A laboratory robot's torso has an opening in its chest, and this plate closes it. Measure from the middle of the opening, with z outward from the flat seat on the inside of the wall.

- Opening: 124 x 44 mm, corners of radius 14.
- Seat behind it: a round-ended recess, 156 x 56 mm. A seal 0.8 mm thick when pressed lies between seat and plate.
- Two 4.5 mm holes through the wall at x ±72, sunk from outside for M4 screws that reach 5.2 mm past the seal.
- The torso's outside is a slightly crowned drum with its axis level, 123 mm in radius at x 0 and 122 mm at the opening's ends; at x 0 it passes z 9 at mid-height. The plate should end level with it there.
- It can be brought in through the drum's 180 mm end.
- It must not fall out onto the bench if both screws are lost.
- Wiped daily with disinfectant, and in full view. 100 are needed a year.

Because the plate may not fall outward, it goes in from behind. A flange of 155 x 55 mm, larger than the opening, stays inside the wall, and a raised face fills the hole. With the screws gone, the wall still holds it back.

I mill it from stainless flat bar and polish it; bare 316 stands the disinfectant and has no paint to chip. At 100 a year no tool for a formed plate would pay.

The face is 123.7 x 43.7 mm, 0.15 mm clear all round, and 9.8 mm high. Less the 0.8 mm seal, that brings it to z 9, level with the drum at the middle of the opening. Its edge has a 1 mm chamfer, since the flat face stands about 2 mm proud of the curve above and below, and 1 mm at its ends.

The flange is 10 mm thick, so the M4 threads can be blind: 6.5 mm of thread for 5.2 mm of screw, and no path for liquid.

The model, in CadQuery:

```python
"""Chest plate. Here z 0 is the flange's front face, 0.8 mm inward of the wall's seat."""

import cadquery as cq

PITCH = {2: 0.4, 3: 0.5, 4: 0.7, 5: 0.8, 6: 1.0, 8: 1.25, 16: 2.0}
GASKET_FITTED = 0.8
COVER_SCREW = 4
DRUM_R = 123
CHEST, CHEST_CORNER, CHEST_SCREW_X, CHEST_SEAT = (124, 44), 14, 72, 114


def drilled(body, plane, points, d, depth):
    """Holes that go in against the plane's normal."""
    return body.copyWorkplane(cq.Workplane(plane)).pushPoints(points).hole(d, depth)


def tapped(body, plane, points, thread, depth):
    """Blind threads, with the tap drill three pitches deeper."""
    body = drilled(body, plane, points, thread, depth)
    return drilled(body, plane, points, thread - PITCH[thread], depth + 3 * PITCH[thread])


CHEST_SCREWS = [(-CHEST_SCREW_X, 0), (CHEST_SCREW_X, 0)]
CHEST_RECESS = (2 * CHEST_SCREW_X + 12, CHEST[1] + 12)
CHEST_BAR = (CHEST_RECESS[0] - 1, CHEST_RECESS[1] - 1, 10)
CHEST_PROUD = DRUM_R - CHEST_SEAT + GASKET_FITTED
CHEST_BOSS, CHEST_THREAD = (CHEST[0] - 0.3, CHEST[1] - 0.3), 6.5

# the flange behind the wall
flange = cq.Workplane("XY").slot2D(*CHEST_BAR[:2]).extrude(-CHEST_BAR[2])
boss = (
    cq.Workplane("XY")
    .rect(*CHEST_BOSS)
    .extrude(CHEST_PROUD)
    .edges("|Z")
    .fillet(CHEST_CORNER)
    .faces(">Z")
    .edges()
    .chamfer(1)
)
part = flange.union(boss)

result = tapped(part, "XY", CHEST_SCREWS, COVER_SCREW, CHEST_THREAD)
```
